The backrest of a reclining massage chair swings 24° on two hinge points, one each side. Design the piece that joins the hinge to the back frame. We need 4,000 a year.

Datum is the hinge axis, x forward, z up. The frame offers two 25.4 mm square cross tubes, centred at (−93.5, −62.7) and (−213.8, +51.4). Their sides slope 53.8° down toward the front. Both tubes end flush with this piece's outer face.

At the hinge sits a flanged bush, 14 mm outside and 5 mm long under a 1 mm flange, pressed in from outside; a 12 mm pin runs in it. The fixed side plate, 3.04 mm thick, stands 1.5 mm outside this piece. Inward there is 5 mm of room at the hinge, then leads that cross its axis.

Worst load at the hinge is 3.5 kN in any direction in the plane, since the back's actuator pushes off centre.

The load stays parallel to one plane and only 5.4 mm outside the plate's middle, so a flat plate between three points is enough. It is laser-cut from 4.76 mm S235, welded to both tubes and powder coated. That gauge gives the 5 mm bush nearly its whole length of seat.

The outline is a triangle drawn round the hinge and the two tubes. Holding both tubes matters: with one alone, the weld would take the hinge load as a twist.

Round the hinge the radius is 19 mm, which leaves 12 mm of steel each side of the 14 mm hole. The net section is 24 × 4.76 = 114 mm², so 3.5 kN gives 31 MPa. Pressure in the hole is 3,500/(14 × 4.76) = 53 MPa. Both are low for S235.

Bending is what counts. The pin brings the load across from the side plate, whose middle is 2.38 + 1.5 + 1.52 = 5.4 mm from this plate's. If this plate takes all of it, 3,500 × 5.4 = 18.9 N m on 24 × 4.76²/6 = 90.6 mm³ gives 209 MPa, and 240 MPa with the pull: about the yield of S235, 235 MPa. Only the skin gets there. The whole section yields at 24 × 4.76²/4 × 235 = 31.9 N m, so the plate holds, with about 1.6 in hand.

The tube windows are 25.6 mm square, so the tubes slide in and set the angle before welding. Only the bush hole is reamed, because it alone takes a press fit.

CAD program (CadQuery, mm):

```python
"""Hip ear.

Drawn in the chair's side view, x forward from its back and z up from the floor: the hinge axis, the brief's datum, lies at (528.3, 531.3).
Hinge and tubes are set out from the centre of the curved track on which the chair's massage carriage runs.
"""

import math
import cadquery as cq

sin, cos = (lambda a, f=f: f(math.radians(a)) for f in (math.sin, math.cos))


def polar(at, r, angle):
    return at[0] + r * cos(angle), at[1] + r * sin(angle)


HEAVY = 4.76
TRACK_CENTRE = (1100, 1290)
MODULE = 2
RACK_TEETH = 950
PITCH_R = MODULE * RACK_TEETH / 2
HIP_ANGLE = 37
COVER_ANGLE = -53.8
TIE = 25.4
WELD_GAP = 0.2
BUSH_D = 14
RIGHT = "XZ"  # sketches on it are side views, and its normal points out of the right side


def around(items):
    return zip([items[-1], *items[:-1]], items, [*items[1:], items[0]])


def on_track(angle, r):
    """A point at this radius from the track's centre, so many degrees back from straight down."""
    return TRACK_CENTRE[0] - r * sin(angle), TRACK_CENTRE[1] - r * cos(angle)


TIES = [on_track(angle, 1057) for angle in (66, 48, 39)]


def belt(circles):
    """The outline of a band laid anticlockwise round circles (u, v, r)."""
    lean = lambda a, b: math.degrees(math.atan2(b[1] - a[1], b[0] - a[0]) - math.acos((a[2] - b[2]) / math.dist(a[:2], b[:2])))
    arcs = []
    for a, b, c in around(circles):
        arrive, leave = lean(a, b), lean(b, c)
        sweep = (leave - arrive) % 360
        arcs.append([polar(b, b[2], arrive + sweep * t) for t in (0, 0.5, 1)])
    start, mid, end = arcs[0]
    outline = cq.Workplane(RIGHT).moveTo(*start).threePointArc(mid, end)
    for start, mid, end in arcs[1:]:
        outline = outline.lineTo(*start).threePointArc(mid, end)
    return outline.close()


HIP = on_track(HIP_ANGLE, PITCH_R)

tie_holes = (
    cq.Sketch()
    .push(TIES[1:])
    .rect(TIE + WELD_GAP, TIE + WELD_GAP, angle=COVER_ANGLE)
    .reset()
    .vertices()
    .fillet(3)
    .reset()
)

plate = (
    belt([(*TIES[2], 25), (*HIP, 19), (*TIES[1], 25)])
    .moveTo(*HIP)
    .circle(BUSH_D / 2)
    .extrude(HEAVY / 2, both=True)
)

result = plate.cut(cq.Workplane(RIGHT).placeSketch(tie_holes).extrude(HEAVY, both=True))
```
